Rain gets into the open battery bays of our quadcopter, and the power contacts must stay dry. We need one seal that works in two places at each pack. Heights count from the pack's underside.

Above, the seal lies on a floor at -2 mm, round a dam of 26 × 12 mm with 2 mm corners. The flat underside of the pack closes on it. The trough round the dam is 35 × 21 mm and must still let water run past.

Below, it lies on the circuit board at -8 mm, round a 22 × 8 mm connector. A rib 1.2 mm wide presses on it from -6 mm, along a centreline of 29.4 × 15.4 mm.

Packs are changed by hand at -20 to +50 °C, so closing must stay light. We need 1,600 a year.

Both places close to a 2 mm gap, so one thickness serves both. I take 3 mm of very soft silicone sponge, which is squeezed by a third. That takes up uneven faces without making the pack hard to lock.

The opening is 26.4 × 12.4 mm, 0.2 mm clear of the dam on each side, so the dam locates the ring. On the board the same opening clears the connector by 2.2 mm. A strip 3 mm wide puts the outside at 32.4 × 18.4 mm. Its centreline then falls exactly under the rib, with 0.9 mm to spare on either side, and 1.3 mm of trough stays open for water.

The corners are concentric, 2.2 mm inside and 5.2 mm outside, so the strip keeps its width all round. A flat ring with no other features can be cut from self-adhesive sheet with a steel-rule die, which is cheap at 1,600 a year.

The part in CadQuery (millimetres):

```python
"""Bay gasket. One seals round a pack's plug, and one round its header on the power board.

z = 0 is the ring's own underside, which lies 2 mm below the pack's underside in the one place and 8 mm below it in the other.
"""

import cadquery as cq

GASKET_T = 3
GASKET_W = 3
PLUG_DAM = (26, 12)

w, l = (size + 0.4 for size in PLUG_DAM)
opening = cq.Workplane("XY").rect(w, l).extrude(GASKET_T).edges("|Z").fillet(2.2)
gasket = (
    cq.Workplane("XY")
    .rect(w + 2 * GASKET_W, l + 2 * GASKET_W)
    .extrude(GASKET_T)
    .edges("|Z")
    .fillet(2.2 + GASKET_W)
    .cut(opening)
)

result = gasket
```
